- Lower end of the cage behind a robot hand. It joins the cage's uprights to a boom and lets the tendons through.
- Datum: uprights' lower ends at z = 0; x points to the boom.
- Uprights: 10 mm tubes at (14, ±23); 7 mm square stays at (−6.5, ±33.5) with M3 threads in their ends.
- Boom: 20 mm square, parallel to z, near face at x = 36.5, centred on y = 0. A cap on its far side has 3.3 mm holes at y = ±14, z = 4.
- 0.9 mm tendons: one parallel to z at (−25, 0), and two that lean in from (25, ±20.5) at z = 63 to (25, ±16.5) on a moving plate, at z = −32.8 with the hand open.
- 1 mm wires: one from (−5, 0), at z = 43.5 with the hand open, down to a drum at (0.5, 7.5), z = −125; and one that comes up from below and ends at (8.3, 0).
- The last wire's end sleeve, 2.4 mm across, rises to z = −0.7. The M3 screw on which it rests lifts it by up to 6 mm more as the wire is tightened. The moving plate that carries it rises to z = −5.2.
- Load: up to 270 N along z in a static test, shared with another clamp higher up.

Little height is free below the uprights, so the floor is a 3 mm plate, which leaves 2.2 mm above the moving plate at its highest. A 7 mm hole lets that plate's wire sleeve rise into the floor. The other wire has an 8 mm hole, and the two tendons near the boom have 5 mm holes. The third tendon runs in a notch at the edge.

Those three holes are wide because the wire slants and the tendons lean. With the hand open, the wire lies 2.6 mm off its hole's centre at the underside, and the tendons lie 1.4 mm off at the top. In 3.3 mm holes only (3.3 − 1) / 2 = 1.15 mm and (3.3 − 0.9) / 2 = 1.2 mm would be free, and they would rub on the PLA. The 8 mm hole gives the wire (8 − 1) / 2 = 3.5 mm, which leaves a gap of 0.9 mm. The 5 mm holes give the tendons (5 − 0.9) / 2 = 2.05 mm, which leaves about 0.7 mm.

The round tubes are glued into sockets 9 mm high. Even if these two joints took the whole test load, the glue would see 270 / (2 × π × 10 × 9) = 0.5 MPa. M3 screws hold the stays from below.

At the boom, a block 11.5 mm high wraps part of the tube. Its face ends 2 mm short of the cap, so the two M3 bolts squeeze the boom and not each other. Their nuts sit in hexagonal pockets.

PLA, printed flat with the sockets upright.

The model, in CadQuery:

```python
"""Cage floor, in the hand's frame: the uprights' lower ends, z = 0 in the brief, are at z = -63 here."""

import math

import cadquery as cq

SLIP = 0.15                         # on each side of what goes into a printed socket
M3_CLEAR = 3.3
M3_NUT_AF = 5.7
LEAD_IN = 0.4
PITCH = 40
PULLEY_ROOT = 9
TENDON_D = 0.9                      # pre-stretched HMPE braid (Dyneema SK99) that breaks at 1,600 N, 1,300 N in a splice
TENDON_R = (PULLEY_ROOT + TENDON_D) / 2
FINGER_Y = 20.5
FINGERS = ((-1, -FINGER_Y), (1, 0), (-1, FINGER_Y))             # side of the palm, and y
CAGE_T = 3
CAGE_FLOOR = -63
COLUMN_D = 10
COLUMN_X = 14
COLUMN_Y = 23
COLUMN_SOCKET_D, COLUMN_SOCKET_H = 14, 9
STAY_W, STAY_X, STAY_Y = 7, -6.5, 33.5
FLOOR_X, FLOOR_Y = -25, 30
FLEXOR_X, EXTENSOR_X = PITCH / 2 - TENDON_R, PITCH / 2 + TENDON_R
CLOSE_X, OPEN_X = -FLEXOR_X / 3, EXTENSOR_X / 3                 # where the two wires are fixed
OPEN_Y = 16.5                       # the two tendons near the boom lean in from FINGER_Y to this on the moving plate
TUBE = 20
BOOM_PITCH = 27
HAND_Z = 73.5
UPPER_BOOM_X = HAND_Z - BOOM_PITCH  # in the hand frame
CLAMP_Y, BOLT_Y = 18, 14
CAGE_CLAMP_X = (32, 44)
FOOT_Z = (-66, -54.5)
NUT_DEPTH = 2.5


def block(x, y, z):
    """A box between two values on each axis."""
    size = [pair[1] - pair[0] for pair in (x, y, z)]
    return cq.Workplane("XY", origin=(x[0], y[0], z[0])).box(*size, centered=False)


def span(half):
    return (-half, half)


def both_sides(points):
    """Half an outline, completed by its mirror image in the x axis."""
    return [*points, *((x, -y) for x, y in reversed(points) if y)]


COLUMNS = [(COLUMN_X, side * COLUMN_Y) for side in (1, -1)]
STAYS = [(STAY_X, side * STAY_Y) for side in (1, -1)]
EXTENSORS = [(-side * EXTENSOR_X, y * OPEN_Y / FINGER_Y) for side, y in FINGERS]       # the tendons' ends on the moving plate, and the holes above them
FOOT_BOLT_Z = FOOT_Z[1] - 4.5

x0, x1 = CAGE_CLAMP_X
top = cq.Workplane("XY", origin=(0, 0, CAGE_FLOOR))

stay_ears = (
    top.center(STAY_X, 0)
    .slot2D(2 * STAY_Y + STAY_W + 1, STAY_W + 1, 90)
    .extrude(-CAGE_T)
)
notch = top.center(FLOOR_X, 0).rect(7, 9).extrude(-CAGE_T).edges("|Z").fillet(2)

floor = (
    top.polyline(both_sides([(x0 + 4, CLAMP_Y - 2), (x0, FLOOR_Y - 4), (COLUMN_X + 6, FLOOR_Y + 1), (FLOOR_X, FLOOR_Y)]))
    .close()
    .extrude(-CAGE_T)
    .edges("|Z")
    .fillet(3)
    .union(stay_ears)
    .cut(notch)
)

# The clamp, with the seat of the square boom that runs along z
boom_room = block((UPPER_BOOM_X - TUBE / 2, UPPER_BOOM_X + TUBE / 2), span(TUBE / 2 + SLIP), FOOT_Z)
floor = floor.union(block(CAGE_CLAMP_X, span(CLAMP_Y), FOOT_Z)).cut(boom_room)

# Cross bolts and their nuts
bolt_plane = cq.Workplane("YZ", origin=(x0, 0, FOOT_BOLT_Z)).pushPoints([(y, 0) for y in span(BOLT_Y)])
bolts = bolt_plane.circle(M3_CLEAR / 2).extrude(x1 - x0)
nuts = bolt_plane.polygon(6, M3_NUT_AF / math.cos(math.radians(30))).extrude(NUT_DEPTH)
floor = floor.cut(bolts).cut(nuts)

# Column sockets, with a lead-in at the mouth
sockets = (
    top.pushPoints(COLUMNS)
    .circle(COLUMN_SOCKET_D / 2)
    .circle(COLUMN_D / 2 + SLIP)
    .extrude(COLUMN_SOCKET_H)
)
floor = (
    floor.union(sockets)
    .faces(">Z")
    .edges(cq.selectors.RadiusNthSelector(0))
    .chamfer(LEAD_IN)
)

floor = (
    floor.copyWorkplane(top)
    .pushPoints(STAYS)
    .hole(M3_CLEAR)
    .pushPoints(EXTENSORS[::2])
    .hole(5)                    # clears the two tendons, which lean
    .pushPoints([(CLOSE_X, 0)])
    .hole(8)                    # clears the closing wire, which slants to its drum
    .pushPoints([(OPEN_X, 0)])
    .hole(7)                    # clears the opening wire's end
)

result = floor
```
